Gas from the left wall of a glovebox has to reach the pipework behind its stand. This pipe takes it round the corner. 300 a year.

Datum is the centre of a tee, where gas enters from the right through a branch tube, 40 mm outside and 36 inside, welded to your pipe. Figures are right, back and up from there, in mm. One end of the pipe is at (0, 0, 35), facing up, and carries a gas probe. The other is at (185, 711, -483), facing right. Both get welded flanges with the same tube size as the branch.

The stand's corner fills everything more than 115 right and less than 670 back. A pipe clamp, 30 mm wide, grips a straight length at (135, 711, -483). Stay within 60 mm to the left of the datum. The flow is up to 60 m³/h, and pressure loss matters.

Pressure loss asks for a full bore and few joints, so this is one continuous tube of 304, 40 x 2 mm, the size of the flanges and the branch. At 60 m³/h the gas runs at 16 m/s.

From the tee the pipe drops to 217 mm below it, runs back past the stand while stepping 20 mm outwards, drops again and turns right to its end. That takes three bends. Its skin stays 40 mm left of the datum at most, and 21 mm behind the stand.

All bends have the same radius, 60 mm, so one set of tools makes them. That is one and a half diameters, tight enough to need a mandrel to keep the bore round. The last leg still has 145 mm of straight tube, which covers the clamp.

At the tee the pipe gets a 32 mm opening. That is 4 mm less than the branch's bore, so metal is left under the weld all round.

The part in FreeCAD (millimetres):

```python
"""Side pipe."""

import math

import FreeCAD as App
import Part
from FreeCAD import Vector

WIDTH, DEPTH = 1200, 780
HALF = WIDTH / 2
LEFT_PORT = Vector(-HALF, 110, 1055)
FILTER_PORT_L = 50
PIPE_D, PIPE_BORE, BRANCH_HOLE, PIPE_R, STUB, KF_LEG = 40, 36, 32, 60, 30, 65
CLAMP_H = 58
CLAMP_PAD_T = 12
CROSS = Vector(697, DEPTH + CLAMP_PAD_T + CLAMP_H / 2, 702)
SIDE_PIPE_Z = 838
SIDE_JOINT_X = -500
RIGHT, LEFT, UP, DOWN = (Vector(*v) for v in ((1, 0, 0), (-1, 0, 0), (0, 0, 1), (0, 0, -1)))
ZERO = Vector(0, 0, 0)


def bent_tube(points, d, bore, r):
    """A tube bent at r through points, with its origin on the first."""
    points = [p - points[0] for p in points]
    ways = [(b - a).normalize() for a, b in zip(points, points[1:])]
    disc, hole = (Part.Face(Part.Wire(Part.makeCircle(size / 2, ZERO, ways[0]))) for size in (d, bore))
    section = disc.cut(hole).Faces[0]

    pieces = []
    start = points[0]
    for corner, way, next_way in zip(points[1:-1], ways, ways[1:]):
        angle = way.getAngle(next_way)
        setback = r * math.tan(angle / 2)

        # straight run up to the bend
        bend_start = corner - way * setback
        run = bend_start - start
        pieces.append(section.extrude(run))
        section = section.translated(run)

        # bend
        axis = way.cross(next_way).normalize()
        centre = bend_start + axis.cross(way) * r
        pieces.append(section.revolve(centre, axis, math.degrees(angle)))
        section = section.rotated(centre, axis, math.degrees(angle))
        start = corner + next_way * setback

    pieces.append(section.extrude(points[-1] - start))
    return pieces[0].multiFuse(pieces[1:]).removeSplitter()


LEFT_JOINT = LEFT_PORT + LEFT * FILTER_PORT_L
BRANCH_VALVE = CROSS + DOWN * (2 * KF_LEG)
TEE = LEFT_JOINT + LEFT * KF_LEG
PIPE_JOINT = Vector(SIDE_JOINT_X, CROSS.y, BRANCH_VALVE.z)
SIDE_PIPE = [
    TEE + UP * (KF_LEG - STUB),
    Vector(TEE.x, TEE.y, SIDE_PIPE_Z),
    Vector(TEE.x - 20, CROSS.y, SIDE_PIPE_Z),
    Vector(TEE.x - 20, CROSS.y, BRANCH_VALVE.z),
    PIPE_JOINT + LEFT * STUB,
]

part = bent_tube(SIDE_PIPE, PIPE_D, PIPE_BORE, PIPE_R)
part = part.cut(Part.makeCylinder(BRANCH_HOLE / 2, PIPE_D, Vector(0, 0, STUB - KF_LEG), RIGHT))

result = part
Part.show(result)
```
